This part closes the right side of a bench cabinet and carries one edge of its work table. 100 are needed a year. Sizes run from the table's front edge (y, to the rear) and the cabinet's bottom (z).

- Front sheet, outer line: (-98, 0), (-98, 80), (0, 250). Back sheet: outer face at y = 450. Both are 1.5 mm steel with 1.5 mm inside bends, overlap this part's edges and are welded to it. At the top, each turns 28 mm inward.
- The floor is welded to the inside.
- The table lies at z = 250 and bears with up to 520 N. A column of open M6 threads, 25 mm in from the outer face, must be shut from below.
- An air regulator's bracket is held by two M4 screws at y = 121 and 149, z = 152, turned from outside only.
- An 8 mm hose enters at y = 69, z = 15 through a grommet for a 14 mm hole.
- Hands touch the lower edge.

The wall has to weld to steel sheet on three sides and offer the table a ledge, so it is one laser-cut blank of 1.5 mm DC01 with a single bend, powder coated after welding.

Its outline follows the inside of the front and back sheets, and its corners are rounded 1.5 to lie in their bends. The top flange is 28 wide. The threads' inner edge lies 25 + 3 = 28 from the outer face, so a narrower flange would leave them partly open.

The flange runs from y = 30 to 420. That leaves 2 mm to the front and back flanges, and notches 4 deep at its ends free the bend from the flat wall.

The bracket's screws can't be held from inside, so two 5.4 holes take pressed-in M4 nuts. The hose gets a 14 hole. Only the lower outer edge is broken, by 0.3, since the other edges disappear in seams or under the table.

CAD program (CadQuery, mm):

```python
"""Right side."""

import math
import cadquery as cq

CLINCH = {4: (5.4, 7.9, 2), 5: (6.4, 8.7, 2), 6: (8.7, 11, 4)}  # hole, body, high
BOTH = (-1, 1)


def shifted(at, points):
    return [(at[0] + x, at[1] + y) for x, y in points]


FOOT_H = 30
DEPTH = 450
HEIGHT = 250
SKIRT, LEAN = 80, 30
SHEET = 1.5
BEND_R = 1.5
SHEET_EDGE = 0.3  # cut edges of the cabinet that a hand meets are broken so much before coating
FLANGE, RELIEF_W, RELIEF_H = 28, 2, 4  # top flanges
SETBACK = (HEIGHT - SKIRT) * math.tan(math.radians(LEAN))
GROMMET_HOLE = 14
GROMMET_AT = (69, 15)
REGULATOR_AT = (135, 182)
BRACKET_SCREWS = [(s * 14, 0) for s in BOTH]

SIDE_HOLES = {
    "hose grommet": (GROMMET_HOLE, [GROMMET_AT]),
    "bracket nuts": (CLINCH[4][0], shifted((REGULATOR_AT[0], REGULATOR_AT[1] - FOOT_H), BRACKET_SCREWS)),
}

# the inside of the bent front sheet
brow = (SHEET * math.tan(math.radians((90 - LEAN) / 2)), HEIGHT - SHEET)
knee = (SHEET - SETBACK, SKIRT - SHEET * math.tan(math.radians(LEAN / 2)))
toe = (SHEET - SETBACK, 0)

side = (
    cq.Workplane("YZ")
    .polyline([toe, (DEPTH - SHEET, 0), (DEPTH - SHEET, HEIGHT - SHEET), brow, knee])
    .close()
    .extrude(-SHEET)
    .edges("|X")
    .filter(lambda e: e.Center().z > 1)
    .fillet(BEND_R)
    .faces(">X")
    .edges("<Z")
    .chamfer(SHEET_EDGE)  # its other edges lie in the seams
)

cuts = (
    cq.Workplane("YZ")
    .center(DEPTH / 2, HEIGHT)
    .rect(DEPTH - 2 * FLANGE, 2 * RELIEF_H)
    .extrude(-SHEET)
)
side = side.cut(cuts)
for d, centres in SIDE_HOLES.values():
    side = side.cut(cq.Workplane("YZ").pushPoints(centres).circle(d / 2).extrude(-SHEET))

outer_r = BEND_R + SHEET
flange = (
    cq.Workplane("XZ", origin=(0, DEPTH / 2, 0))
    .moveTo(0, HEIGHT - RELIEF_H)
    .lineTo(0, HEIGHT - outer_r)
    .tangentArcPoint((-outer_r, HEIGHT), relative=False)
    .lineTo(-FLANGE, HEIGHT)
    .lineTo(-FLANGE, HEIGHT - SHEET)
    .lineTo(-outer_r, HEIGHT - SHEET)
    .tangentArcPoint((-SHEET, HEIGHT - outer_r), relative=False)
    .lineTo(-SHEET, HEIGHT - RELIEF_H)
    .close()
    .extrude(DEPTH / 2 - FLANGE - RELIEF_W, both=True)
)

result = side.union(flange)
```
